Each lifting ram of a forklift mast stands on one of these pads and presses down with up to 25 kN; its foot is 60 mm across, with a spigot 25 in diameter and 10 long that must be held in place. All distances are from the ram's axis: the pad rests on a 160 mm square tube whose rear side is 25 behind and whose corners are rounded by 20, and on the level top of a 25 mm plate that lies 20 to 45 toward the truck's middle. A mast channel stands 45 toward the middle, and a weld-free fillet of the plate rises from 33 ahead. 300 a year.

The ram's axis lies only 5 mm ahead of the point where the tube's top starts to round off, so more than a third of its foot would hang over the curve. The pad bridges that and also brings in the level plate edge beside the tube.

I cut it by laser from 12 mm S355, 84 x 64 mm with 6 mm corners. Toward the middle it covers 22 mm of the plate's top and stops 3 mm short of the channel. Ahead it ends 1 mm before the fillet.

A 25.5 mm hole centres the spigot. The plate is 2 mm thicker than the spigot is long, so the foot's ring carries the load and not the spigot's end. On that ring 25 kN makes about 11 MPa. The pad is welded down, and the ram just stands in it.

The part in CadQuery (millimetres):

```python
"""Ram pad."""

import cadquery as cq

plate_t = 12

result = (
    cq.Workplane("XY")
    .rect(84, 64)
    .extrude(plate_t)
    .edges("|Z")
    .fillet(6)
    .faces(">Z")
    .workplane()
    .hole(25.5)
)
```
